A stainless hopper in a soft-serve machine keeps up to 12 L of mix cold; this part carries the evaporating refrigerant round it. The hopper is 240 x 356 mm outside with R24 corners and 157.5 high. Heights are from its underside; a full load stands at about 146. To the machine's case there are 33 mm on the left and right and 27 in front, to be shared with insulation. Liquid arrives behind the hopper's right rear corner and vapour leaves behind the left one. The mix must stay cold while the level falls. 300 a year.

Heat has to pass from the hopper's wall into the refrigerant, so the tube lies against the wall and is soldered to it. Soft copper conducts well, solders easily and bends without filling. A tube of 8 x 0.8 leaves 25 mm for insulation on the left and right and 19 in front.

The runs lie at heights 20, 60 and 100, all well below the full level, so that they still face mix when the hopper is partly empty. Two full turns and three sides of a third bring the tube in at the right rear and out at the left. Each tail runs straight back, ready for brazing.

Each turn climbs 40 to the next along the back, and the other three sides stay level. Corners are bent at 28 to the tube's middle: the hopper's R24 plus half the tube, so it touches there too.

The model, in FreeCAD:

```python
"""Hopper coil."""

import math

import FreeCAD as App
import Part
from FreeCAD import Vector

FORE = Vector(0, -1, 0)
HOPPER = (240, 356, 156)
HOPPER_R = 24
COIL_D = 8
COIL_WALL = 0.8
HOPPER_TURNS = (20, 60, 100)
HOPPER_LEAD = 45
HOPPER_BEND = HOPPER_R + COIL_D / 2


def hopper_coil_corners():
    """Three turns round the hopper; each climbs to the next along the back."""
    x, y = ((size + COIL_D) / 2 for size in HOPPER[:2])
    corners = [(x, y + HOPPER_LEAD, HOPPER_TURNS[0])]
    for z, above in zip(HOPPER_TURNS, HOPPER_TURNS[1:]):
        corners += [(x, -y, z), (-x, -y, z), (-x, y, z), (-50, y, z), (50, y, above), (x, y, above)]
    return corners + [(x, -y, above), (-x, -y, above), (-x, y + HOPPER_LEAD, above)]


def fillet_polyline(points, radius):
    """A wire through the points, with an arc at each inner corner."""
    edges = []
    start = points[0]
    for before, corner, after in zip(points, points[1:], points[2:]):
        back = (before - corner).normalize()
        ahead = (after - corner).normalize()
        half = back.getAngle(ahead) / 2
        setback = radius / math.tan(half)
        arc_start = corner + back * setback
        arc_middle = corner + (back + ahead).normalize() * (radius / math.sin(half) - radius)
        arc_end = corner + ahead * setback
        edges.append(Part.LineSegment(start, arc_start).toShape())
        edges.append(Part.Arc(arc_start, arc_middle, arc_end).toShape())
        start = arc_end
    edges.append(Part.LineSegment(start, points[-1]).toShape())
    return Part.Wire(edges)


def sweep_circle(path, centre, radius):
    """A solid rod along the path."""
    profile = Part.Wire([Part.Circle(centre, FORE, radius).toShape()])
    return path.makePipeShell([profile], True, False)


corners = [Vector(*corner) for corner in hopper_coil_corners()]
run = fillet_polyline(corners, HOPPER_BEND)
outer = sweep_circle(run, corners[0], COIL_D / 2)
bore = sweep_circle(run, corners[0], COIL_D / 2 - COIL_WALL)
coil = outer.cut(bore)

result = coil
Part.show(result)
```
